One person with a key should be able to uncover the left end of a sound-lined compressor cabinet, an opening 800 mm wide and 1,220 high, by tilting its cover out 10° at the top and lifting it away. From the middle of the opening's lower edge at the outer face, the cover stands on two 5 mm pins, 280 mm to either side and 12 mm in, which hang from an angle inside its bottom edge, and is held by two 19 mm cam latches with 16 mm flats, 232 mm to either side and 1,162 mm up, whose 52 mm cams catch a stop hanging 22 mm from the top. Seals 21 mm wide and 5.5 thick meet the frame 28 mm in at the top and sides, the level ones on separate angles, foam lines the inside, and 300 a year are wanted.

Because one person lifts this cover off, weight counts. It takes about 1.1 m² of sheet: 10.4 kg at 1.2 mm, where 1.5 mm would make 13. So I use 1.2 mm DC01, laser-cut, folded and powder-coated.

The tray is 794 x 1,214 mm and leaves a gap of 3 mm all round. At 24 mm deep it lets the frame press the 5.5 mm seals to 4 at the top and sides. Returns 25 mm wide on the upright sides carry the seals and stiffen the long edges. The top and bottom walls are plain, as angles complete the seat there.

Two 5.2 mm holes in the bottom wall let the 5 mm pins through. They locate the foot, so latches are needed only at the top. These sit 55 mm below the upper edge, where their cams overlap the stop by 16 mm. Flats in the latch holes, 16.3 mm apart, keep the bodies from turning with the key.

CAD program (OpenSCAD, mm):

```openscad
// Left panel. The origin is the middle of its outer face, 610 above the opening's lower edge; y points up and z into the cabinet.

$fn = 96;

WIDTH = 1000;
HEIGHT = 1360;
DECK = 95;
ROOF_H = 45;
EAVES = HEIGHT - ROOF_H;
POST = 100;
POST_H = EAVES - DECK;
PANEL_T = 1.2;
PANEL_BEND = 2;
PANEL_DEPTH = 24;
PANEL_LIP = 25;
GAP = 3;
DOOR_H = POST_H - 2 * GAP;
PEG_X = 280;
PEG_HOLE = 5.2;
PEG_HOLES = [for (side = [-1, 1]) [side * PEG_X, PANEL_DEPTH / 2]];
SIDE_W = WIDTH - 2 * POST - 2 * GAP;
LATCH_IN = 55;
SIDE_LATCH_X = 232;
LATCH_D = 19;
LATCH_FLATS = 16;
LEFT_LATCHES = [for (side = [-1, 1]) [side * SIDE_LATCH_X, DOOR_H / 2 - LATCH_IN]];
eps = 0.01;

function arc(centre, r, from, to, steps = $fn / 4) =
    [for (i = [0 : steps])
        let (a = from + (to - from) * i / steps)
        centre + r * [cos(a), sin(a)]];

// The section of a wall, with its bends; x runs outward and y up.
module folded(depth, t, radius, lip) {
    bend = radius + t;
    low = [-bend, bend];
    high = [-bend, depth - bend];
    top = lip > 0
        ? concat(arc(high, bend, 0, 90),
                 [[-lip, depth], [-lip, depth - t]],
                 arc(high, radius, 90, 0))
        : [[0, depth], [-t, depth]];
    polygon(concat(
        [[-bend - t, 0]],
        arc(low, bend, -90, 0),
        top,
        arc(low, radius, 0, -90),
        [[-bend - t, t]]
    ));
}

// One wall of a tray, outside at x = 0. Its lip turns inward.
module tray_wall(length, depth, t, radius, lip) {
    bend = radius + t;
    flat_top = depth - (lip > 0 ? bend + 0.5 : 0);
    rotate([90, 0, 0]) {
        linear_extrude(length - 2 * (bend + 0.3), center = true)
            folded(depth, t, radius, lip);
        // the flat of the wall runs on, closer to the corners than the bends
        linear_extrude(length - 2 * (t + 0.15), center = true)
            intersection() {
                folded(depth, t, radius, lip);
                translate([-2 * t, bend + 0.5])
                    square([3 * t, flat_top - bend - 0.5]);
            }
    }
}

// A sheet w x h with its outer face on z = 0 and four walls folded up; the ends have no lip.
module tray(w, h, depth, t, lip, radius) {
    translate([0, 0, t / 2])
        cube([w - 2 * (radius + t), h - 2 * (radius + t), t], center = true);
    for (a = [0, 180])
        rotate(a) translate([w / 2, 0, 0])
            tray_wall(h, depth, t, radius, lip);
    for (a = [90, 270])
        rotate(a) translate([h / 2, 0, 0])
            tray_wall(w, depth, t, radius, 0);
}

module latch_holes(places) {
    for (p = places)
        translate([p[0], p[1], -eps])
            linear_extrude(PANEL_T + 2 * eps)
                intersection() {
                    circle(LATCH_D / 2 + 0.15);
                    square([LATCH_FLATS + 0.3, LATCH_D + 1], center = true);
                }
}

module peg_holes(height) {
    rotate([90, 0, 0])
        for (p = PEG_HOLES)
            translate([p[0], p[1], 0])
                cylinder(d = PEG_HOLE, h = height / 2 + 1);
}

module lift_off_panel(height, latches) {
    difference() {
        tray(SIDE_W, height, PANEL_DEPTH, PANEL_T, PANEL_LIP, PANEL_BEND);
        latch_holes(latches);
        peg_holes(height);
    }
}

lift_off_panel(DOOR_H, LEFT_LATCHES);
```
